- First gear on the motor of a solar toy, turning at 1,760 rpm.
- Motor shaft: 2 mm, projecting 6 mm from the motor's face. From 2.05 mm outward it has a flat, 1.5 mm across the D, which ends in a shoulder.
- Driven wheel: nylon, 36 teeth, module 0.5, 20 degrees, profile shifted in by 0.3 module. The axes are 11.5 mm apart, and its face lies 4.95 to 6.45 mm from the motor's face.
- A cover's floor is 8.3 mm from the motor's face.
- Torque: 0.8 mN m from the stalled motor, 3.2 mN m driven backward by a child's push.
- It is pushed on at assembly and stays for life. Grease is present.
- Quantity: 50,000 a year.

The 11.5 mm between the axes leaves 10 teeth for this gear. So few teeth have weak roots, so I shift them out by 0.3 module to match the wheel. About 0.97 mm of plastic then remains between root and bore.

The pinion is injection moulded in acetal, which slides well against the nylon wheel. All the teeth lie in one half of the mould, so no parting line crosses a flank.

The bore is a D. Its flat carries the torque, so the press fit only has to keep the gear from creeping off. At 1.97 mm it is lightly tight, by 0.03 mm, which limits lasting stress in the thin wall.

It is 5 mm long and stops on the shoulder of the flat. That places it without a gauge, grips nearly 4 mm of shaft and covers the wheel's whole face, with 1.25 mm left to the cover. A 0.3 mm chamfer leads it on.

CAD program (CadQuery, mm):

```python
"""Pinion. Its end at z = 0 stops on the flat's shoulder, 2.05 mm from the motor's face; +z points away from the motor."""

from math import acos, cos, pi, radians, sin, sqrt, tan
import cadquery as cq

SHAFT_GRIP = 0.03
LEAD = 0.3  # lead-in chamfer
SHAFT_D = 2
SHAFT_FLAT = 1.5  # across the D of the shaft's end
MODULE, PRESSURE_ANGLE, SHIFT, DEDENDUM, BACKLASH = 0.5, 20, 0.3, 1.4, 0.15
PINION_TEETH = 10
PINION_W = 5


def involute(angle):
    return tan(angle) - angle


def spur(teeth):
    """The outline of an involute gear, with a tooth on +x. Small gears are shifted out, their mates in."""
    shift = SHIFT if teeth < 20 else -SHIFT
    pitch, pressure = MODULE * teeth / 2, radians(PRESSURE_ANGLE)
    base, root = pitch * cos(pressure), pitch - MODULE * (DEDENDUM - shift)
    tip = pitch + MODULE * (1 + shift - 0.1 * (shift > 0))
    half = (pi / 2 + 2 * shift * tan(pressure)) / teeth - BACKLASH / (4 * pitch) + involute(pressure)
    start = max(base, root)
    middle = (start + tip) / 2

    def flank(r, way, k):
        turn = 2 * pi * k / teeth + way * (half - involute(acos(base / max(r, base))))
        return r * cos(turn), r * sin(turn)

    outline = cq.Workplane("XY").moveTo(*flank(root, -1, 0))
    for k in range(teeth):
        if root < base:
            outline = outline.lineTo(*flank(start, -1, k))
        outline = (
            outline.threePointArc(flank(middle, -1, k), flank(tip, -1, k))
            .lineTo(*flank(tip, 1, k))
            .threePointArc(flank(middle, 1, k), flank(start, 1, k))
        )
        if root < base:
            outline = outline.lineTo(*flank(root, 1, k))
        outline = outline.lineTo(*flank(root, -1, k + 1))
    return outline.close()


pinion = spur(PINION_TEETH).extrude(PINION_W)

# D bore
bore_r = (SHAFT_D - SHAFT_GRIP) / 2
flat_x = SHAFT_FLAT - (SHAFT_D + SHAFT_GRIP) / 2
flat_y = sqrt(bore_r**2 - flat_x**2)
bore = (
    cq.Workplane("XY")
    .moveTo(flat_x, flat_y)
    .threePointArc((-bore_r, 0), (flat_x, -flat_y))
    .close()
    .extrude(PINION_W)
)
pinion = pinion.cut(bore)
pinion = (
    pinion.faces("<Z")
    .edges(cq.selectors.BoxSelector((-bore_r, -bore_r, -0.1), (bore_r, bore_r, 0.1)))
    .chamfer(LEAD)
)

result = pinion
```
